A robot's bumper slides on two of these stems. Measure forward from the stem's rest plane.

- Two plain bushes of 22 bore lie at 2 to 17 and 52 to 67. A one-sided hit slews the bumper by 0.3 degrees, and it must not jam.
- The bumper is a 22 mm tube, crosswise, with its axis at 149.
- A coil spring of 13 outside diameter stands on a seat at -48 and is 78 long at rest. A 9 mm pin fills its first 38.
- The stroke is 35 backward. The stem's tail ends it on that same seat.
- A yoke, 12.7 thick, sits just behind the rest plane. A dog point, 4 across and 3 long, locks it from below at -6.35.
- A switch's 8 mm round-ended plunger rests on the stem from above, at 47. It must rise 1 mm within about 2 mm of travel, and 3 mm in all, of its 4 mm stroke.

Load is 500 N along the stem, in rain and grit. 240 a year.

The stem is 21.3 across. In bushes 65 apart overall, its 0.7 of play allows 0.6 degrees of tilt, twice the slew.

The tail ends at -13, so it meets the seat after 35. A 14 mm bore, open at the tail, runs to 30 and holds the spring at its 78. A 4.1 cross hole in its lower wall takes the dog point. The ring that is left there has 187 mm², so 500 N is only 2.7 MPa.

The plunger drops into a notch 3 deep with 30 degree ramps, which lift it by 1 mm in about 2 of travel. The notch starts 10 beyond the spring bore, so the two do not weaken each other. A milled saddle of 22 fits the bumper tube for welding.

S355 welds well. The stem is turned from bar, then zinc-plated after welding and powder-coated with its sliding surface masked.

CAD program (CadQuery, mm):

```python
"""Bumper arm. Z points forward from the rest plane, and Y up."""

from math import radians, tan
import cadquery as cq

FLOOR_T = 12.7
BUMPER_D = 22
BUMPER_X = 529
TUBE = 40
END_X = 402
BUMP, SPRING = 35, dict(wire=1.4, outer=13, active_coils=22, free_length=98, fitted_length=78)
STEM_D = 21.3
STEM_TAIL = 13
SPRING_BORE = 14
REBOUND_T = 2
SWITCH_X = 427
NOTCH_DEEP = 3
NOTCH_RAMP = 30
YOKE_T = FLOOR_T
DOG = (4, 3, 2.5)

REST_X = END_X - TUBE / 2 - REBOUND_T  # the rebound pad's face, on which the yoke stops
SPRING_SEAT = -STEM_TAIL - BUMP

tube, floor, notch, low = BUMPER_X - REST_X, SPRING_SEAT + SPRING["fitted_length"], SWITCH_X - REST_X, STEM_D / 2 - NOTCH_DEEP
flat, mouth = 1.4, 1.4 + (NOTCH_DEEP + 1) / tan(radians(NOTCH_RAMP))

stem = (
    cq.Workplane("XZ")
    .polyline([
        (SPRING_BORE / 2, -STEM_TAIL + 0.5),
        (SPRING_BORE / 2 + 0.5, -STEM_TAIL),
        (STEM_D / 2 - 2, -STEM_TAIL),
        (STEM_D / 2, -STEM_TAIL + 2),
        (STEM_D / 2, tube - 5),
        (0, tube - 5),
        (0, floor),
        (SPRING_BORE / 2, floor),
    ])
    .close()
    .revolve(360, (0, 0), (0, 1))
)

# for the yoke's screw
screw_hole = cq.Workplane("XZ", origin=(0, 0, -YOKE_T / 2)).circle((DOG[0] + 0.1) / 2).extrude(STEM_D)

# saddle for the tube
saddle = cq.Workplane("YZ", origin=(0, 0, tube)).circle(BUMPER_D / 2).extrude(BUMPER_D, both=True)

# lifts the switch's plunger
ramp = (
    cq.Workplane("YZ", origin=(-STEM_D / 2, 0, notch))
    .polyline([(low + NOTCH_DEEP + 1, -mouth), (low, -flat), (low, flat), (low + NOTCH_DEEP + 1, mouth)])
    .close()
    .extrude(STEM_D)
    .edges("|X").edges("<Y")
    .fillet(3.3)
)

arm = stem.cut(screw_hole).cut(saddle).cut(ramp)

result = arm
```
